The shoulder gear of a bench robot is driven by a belt. A short shaft must join the belt pulley to the gear's wave generator.

Positions are measured along the shaft from the gear's rear face, positive toward the pulley.

1. Wave generator: bore 14 mm with a keyway for a 5 × 5 × 10 key, from −2.5 to −16. Its end wall lies beyond −16 and has a 5.5 mm hole.
2. Two ball bearings of 12 mm bore with a spacer between them; the stack fills 1 to 22. The inner rings measure 17 mm outside.
3. Pulley: bore 10 mm with a keyway for a 3 × 3 × 10 key, from 22 to 34.5. On its outer face lies a washer for an M3 screw, 14 mm across and 1.5 mm thick.
4. Peak torque 1.4 N m, in both directions, at up to 3,000 rpm.
5. No clamping force may pass through the balls.
6. The gear end runs in grease. Quantity: 200 a year.

Both ends must be clamped without loading the balls, so one collar does the work. It is 16 mm across, less than the inner ring's 17 mm, and ends at 1. An M3 screw in the shaft's pulley end, with the washer under its head, draws pulley, rings and spacer against it.

For that the shaft must stay short of what it clamps. The 12 mm seat ends 0.5 mm inside the last ring, and the shaft ends at 34, 0.5 mm inside the pulley. At the other end an M5 screw pulls the generator's end wall against the shaft's end at −16; the collar stands 0.3 mm clear there.

The shaft is turned from C45, then the keyways are milled. The bearing seat is slightly oversize for a k5 fit, 12.001 to 12.009 mm, and is ground, since turning does not surely hold 8 µm. The weakest place is the 10 mm journal under its 1.8 mm keyway: on an 8.2 mm core, 1.4 N m gives about 13 MPa. The bores set the diameters, not strength.

The part in build123d (millimetres):

```python
"""Input shaft."""

import math
from collections import namedtuple
from build123d import *

WORLD = Location()
PLAY = 0.03
LEAD_IN = 0.5
PITCH = {3: 0.5, 4: 0.7, 5: 0.8, 6: 1.0, 7: 1.0, 8: 1.25, 10: 1.5}
KEYWAY, KEY_L, SHORT_KEY_L = {8: (2, 1.2, 1), 10: (3, 1.8, 1.4), 12: (4, 2.5, 1.8), 14: (5, 3, 2.3)}, 10, 6
END_SCREW = {8: (3, 8), 10: (3, 8), 12: (4, 10), 14: (5, 12)}
Gear = namedtuple("Gear", "name ratio length flange_d flange_t body_d out_d out_t bore_d boss_d cup_d case_pcd case_n case_m out_pcd out_m out_depth hub_d shaft_in grams")
GEAR_25 = Gear("CSF-25-120-2UH", 120, 46, 107, 10, 86, 58, 16, 20, 67, 62, 96, 8, 5, 42, 8, 12, 14, 16, (410, 635, 260, 45, 150))
GEAR_14 = Gear("size 14, flat", 100, 25, 55, 8, 55, 33, 9.5, 11, 0, 36, 49, 6, 3, 27, 3, 7, 8, 7, (75, 135, 56, 16, 38))
GEAR_BOSS = 3
WAVE_TOP = -2.5
FLAT = 0.5  # only for a smaller shaft, whose wave generator is too short for a key and has a D-bore
Pulley = namedtuple("Pulley", "teeth pitch bore belt hub")
J2_PULLEYS = Pulley(28, 5, 10, 9, 0), Pulley(22, 5, 14, 9, 8)  # on the gear, on the motor
J5_PULLEYS = Pulley(20, 3, 8, 6, 0), Pulley(20, 3, 8, 6, 12)
PULLEY_NOSE = 0.5
PULLEY_SPARE = 1.5
PULLEY_RIM = 1
Ball = namedtuple("Ball", "name bore d width flange lip grams")
INPUT_BEARING = Ball("flanged ball bearing F6001-2RS C3 12x28x8", 12, 28, 8, 30, 2, 24)
PITCH_BEARING = Ball("flanged ball bearing F6800-2RS C3 10x19x5", 10, 19, 5, 21, 1, 6)
SHAFT_TIGHT = 0.008
SEAT_SHORT = 0.5
Joint = namedtuple("Joint", "gear bearing pulleys inner outer rear bore_d rim_d pcd n m thick boss turn", defaults=(0,))
J2 = Joint(GEAR_25, INPUT_BEARING, J2_PULLEYS, 61, 69, 60, 108, 132, 120, 8, 5, 13, (35, 20))
J5 = Joint(GEAR_14, PITCH_BEARING, J5_PULLEYS, 41, 47, 53, 55, 66, 60.5, 4, 3, 5, (25, 10), 30)


def tan(degrees):
    return math.tan(math.radians(degrees))


def polar(radius, degrees, centre=(0, 0)):
    return centre[0] + radius * math.cos(math.radians(degrees)), centre[1] + radius * math.sin(math.radians(degrees))


def radial(radius, degrees, z):
    return Location(Plane((*polar(radius, degrees), z), (0, 0, 1), (*polar(1, degrees), 0)))


FLIP = Rot(180, 0, 0)


def oblong(centre, size, radius=0, turn=0):
    with BuildSketch() as sketch, Locations(centre):
        RectangleRounded(*size, radius, rotation=turn) if radius else Rectangle(*size, rotation=turn)
    return sketch.sketch


def span(u0, u1, v0, v1, radius=0):
    return oblong(((u0 + u1) / 2, (v0 + v1) / 2), (abs(u1 - u0), abs(v1 - v0)), radius)


def drawn(sketch, plane, start, end, draft=0):
    """The sketch extruded along the plane's normal from start to end; it narrows on the way by the draft."""
    with BuildPart() as part:
        extrude(sketch, abs(end - start), dir=(0, 0, 1), taper=draft)
        if end < start:
            mirror(about=Plane.XY, mode=Mode.REPLACE)
    return plane.offset(start).location * part.part


def chamfered(profile):
    """The corners of a turned profile; a corner (diameter, z, chamfer) becomes two."""
    points, out = [Vector(p[0] / 2, p[1]) for p in profile], []
    for k, corner in enumerate(profile):
        ends = (points[k - 1], points[(k + 1) % len(points)]) if len(corner) > 2 else ()
        out += [points[k] + (end - points[k]).normalized() * corner[2] for end in ends] or [points[k]]
    return [(p.X, p.Y) for p in out]


def turned(*profile):
    """A solid of revolution about Z through corners (diameter, z) or (diameter, z, chamfer)."""
    with BuildPart() as part:
        with BuildSketch(Plane.XZ):
            Polygon(*chamfered(profile), align=None)
        revolve(axis=Axis.Z)
    return part.part


def cut(*solids):
    add(list(solids), mode=Mode.SUBTRACT)


Drilling = namedtuple("Drilling", "kind at d depth through seat sink pitch beyond point", defaults=(True, None, 0, 0, 0, 140))


def tapped(at, m, depth, through=True, pitch=0):
    return Drilling("tapped", at, m, depth, through, pitch=pitch or PITCH[m])


def drilled_depth(hole):
    """How far the drill's full diameter goes."""
    if hole.through:
        return hole.depth
    return hole.depth + (hole.beyond or {"tapped": 3 * hole.pitch, "reamed": 1}.get(hole.kind, 0))


def core_of(hole):
    """The stock drill that opens a hole."""
    core = hole.d - {"tapped": hole.pitch, "reamed": 0.2}.get(hole.kind, 0)
    return round(core + 0.001, 1 if hole.kind == "reamed" or core > 3 else 2)


def hole_solid(hole):
    mouth, end = [(hole.d, 0.6)], [(hole.d, -hole.depth - 0.3 * hole.through), (0, -hole.depth - 0.3 * hole.through)]
    if hole.seat:
        mouth = [(hole.seat[0], 0.6), (hole.seat[0], -hole.seat[1]), (hole.d, -hole.seat[1])]
    if hole.sink:
        mouth = [(hole.sink, 0.6), (hole.sink, 0), (hole.d, (hole.d - hole.sink) / 2)]
    if not hole.through and hole.kind in ("tapped", "reamed", "clear"):
        core, depth = core_of(hole), drilled_depth(hole)
        end = [(hole.d, -hole.depth), *([(core, -hole.depth), (core, -depth)] if core < hole.d else []), (0, -depth - core / 2 / tan(hole.point / 2))]
    return hole.at * turned((0, 0.6), *mouth, *end)


def drill(holes):
    """Cuts the holes from the piece that is being built."""
    for kinds in (("faced",), ("bored",), ("tapped", "clear", "reamed")):
        solids = [hole_solid(hole) for hole in holes if hole.kind in kinds]
        if solids:
            cut(*solids)


def machined(profile, holes=(), cutters=()):
    """A turned piece with its holes, flats and slots."""
    with BuildPart() as part:
        add(turned(*profile))
        if cutters:
            cut(*cutters)
        drill(holes)
    return part.part


def bearing_ends(joint):
    """The outer faces of the input shaft's two bearings."""
    return (0 if joint is J5 else GEAR_BOSS) - joint.bearing.lip, joint.boss[1] + joint.bearing.lip


def pulley_length(pulley):
    return pulley.hub + 2 * PULLEY_RIM + pulley.belt + 1 if pulley.hub else PULLEY_NOSE + pulley.belt + 2 * PULLEY_SPARE


def key_seat(d, end, length=KEY_L):
    """A key on a shaft of diameter d: it stops 1 short of the end at that z."""
    return radial(d / 2 - KEYWAY[d][1], 0, end - math.copysign(length / 2 + 1, end))


def key_outline(d, length=KEY_L, less=0):
    with BuildSketch() as sketch:
        SlotOverall(length - less, KEYWAY[d][0] - less)
    return sketch.sketch


def keyway(d, end, length=KEY_L):
    return key_seat(d, end, length) * drawn(key_outline(d, length), Plane.XY, 0, d / 2)


def flat(d, z0, z1):
    return drawn(span(d / 2 - FLAT, d, -d, d), Plane.XY, z0, z1)


def end_depth(d):
    return END_SCREW[d][1] - 1


def shaft_ends(joint):
    """Diameter and z of the end in the wave generator, and of the end in the pulley."""
    pulley = joint.pulleys[0]
    return (joint.gear.hub_d, -joint.gear.shaft_in), (pulley.bore, bearing_ends(joint)[1] + pulley_length(pulley) - 0.5)


def shaft_profile(joint):
    """An input shaft: the wave generator's stub, a collar, the bearings' seat, and the pulley's."""
    ((stub, inner), (journal, outer)), (first, last) = shaft_ends(joint), bearing_ends(joint)
    collar, seat = max(stub, joint.bearing.bore) + 2, joint.bearing.bore + SHAFT_TIGHT
    return [(0, inner), (stub - PLAY, inner, LEAD_IN), (stub - PLAY, WAVE_TOP + 0.3), (collar, WAVE_TOP + 0.3), (collar, first), (seat, first), (seat, last - SEAT_SHORT, 0.3),
            (journal - PLAY, last - SEAT_SHORT), (journal - PLAY, outer, 0.3), (0, outer)]


def shaft_keys(joint):
    """Diameter, end and length of each key."""
    return [(*shaft_ends(joint)[1], SHORT_KEY_L)] if joint is J5 else [(*end, KEY_L) for end in shaft_ends(joint)]


def end_holes(joint):
    return [tapped(Pos(0, 0, z) * (FLIP if z < 0 else WORLD), END_SCREW[d][0], end_depth(d), False) for d, z in shaft_ends(joint)]


PITCH_FLAT = (GEAR_14.hub_d, -GEAR_14.shaft_in - 1, WAVE_TOP + 0.1)
joint = J2

result = machined(shaft_profile(joint), end_holes(joint), [keyway(*key) for key in shaft_keys(joint)] + [flat(*PITCH_FLAT)] * (joint is J5))
```
